One shaft tips a robot's life-size target through 90 degrees. Along it, measured from the middle and seen from the robot's front, 6005 bearings (25 mm bore) sit from 160 to 172 mm on both sides, and two keyed 25 mm hubs that carry the target from 188 to 213 mm. The cheeks of the target's cradle are screwed flat against the hubs' outer faces, so the shaft must end short of 213 mm. A gearmotor's keyed 25 mm hollow output, 84 mm long, is centred at 85 mm on the left. The output and the hubs are bored 25.04 mm, to slide on. At 120 mm on the right an M8 bolt holds a flag for the position switches. The gearmotor is in place before the shaft, which slides in from the right; bearings and hubs follow from both ends. The gearmotor's brake slips at 120 N m. Keys are 8 x 7 mm, sunk 4 mm, all on one side of the shaft; the flag's bolt enters opposite them. Rain reaches the ends. Forty a year.

Sliding in from the right sets the shape: the left end must pass through the gearmotor, so it is 25 mm all the way to 40 mm left of the middle, 3 mm beyond the output. From there to the right-hand bearing the shaft stays 28 mm, the size of the bright bar, which needs no turning. That step is the shoulder which locates the shaft against the bearing, and the thicker part leaves metal round the flag's M8 thread. The seats are ground in one holding so that they run true. The gearmotor's key is 56 mm long because it carries the whole torque; the hubs share it and have 20 mm keys. Even on the 21 mm circle left under a keyseat, 120 N m gives only 66 MPa of shear, so C45 needs no hardening. Zinc plating protects the ends. At 8 µm it adds 0.016 mm to the diameter, more than the whole 0.013 mm tolerance of a k6 seat, so the seats are ground that much smaller and reach the drawn 25.01 mm with the zinc on.

The part in OpenSCAD (millimetres):

```openscad
// Tilt shaft, drawn upright: z runs along it from its middle, and +z is the right as seen from the robot's front.

$fn = 96;
eps = 0.01;

K6 = 0.01;
KEY_W = 8;
KEY_H = 7;
KEYSEAT = 4;
TURRET_X = 157;
TILT_SHAFT_D = 25;
TILT_BAR_D = 28;
TILT_BAR_FROM = -40;
TILT_HALF = 212.5;
TILT_KEY_L = 20;
GEAR_KEY_L = 56;
TILT_SHOULDER = 3;
TILT_JOURNAL = TILT_SHAFT_D + K6;
GEAR_X = -85;
FLAG_X = 120;
CRADLE_X = 218;
CRADLE_T = 5;
CRADLE_HUB = [122, 62, 25];  // keyed and slit; it slides along the shaft up to its cheek, and is then clamped
HUB_X = CRADLE_X - CRADLE_T - CRADLE_HUB[2];
BEARING_X = TURRET_X + TILT_SHOULDER;

// A round piece about z, from (diameter, z) points.
module turned(points) {
    rotate_extrude()
        polygon([for (p = points) [p[0] / 2, p[1]]]);
}

// A round-ended slot along y, of the given overall length.
module slot(length, width) {
    hull()
        for (side = [-1, 1])
            translate([0, side * (length - width) / 2])
                circle(d = width);
}

TILT_KEYS = [
    [-HUB_X - CRADLE_HUB[2] / 2, TILT_KEY_L],
    [GEAR_X, GEAR_KEY_L],
    [HUB_X + CRADLE_HUB[2] / 2, TILT_KEY_L]
];

d = TILT_JOURNAL;
bar = TILT_BAR_D;

difference() {
    turned([
        [0, -TILT_HALF],
        [d - 2, -TILT_HALF],
        [d, 1 - TILT_HALF],
        [d, TILT_BAR_FROM],
        [bar, TILT_BAR_FROM],
        [bar, BEARING_X],
        [d, BEARING_X],
        [d, TILT_HALF - 1],
        [d - 2, TILT_HALF],
        [0, TILT_HALF]
    ]);

    // Keyseats
    for (key = TILT_KEYS)
        translate([TILT_SHAFT_D / 2 - KEYSEAT, 0, key[0]])
            rotate([90, 0, 90])
                linear_extrude(KEY_H)
                    slot(key[1], KEY_W);

    // Flag hole
    translate([0, 0, FLAG_X])
        rotate([0, 90, 0])
            cylinder(d = 8, h = bar + 2 * eps, center = true);
}
```
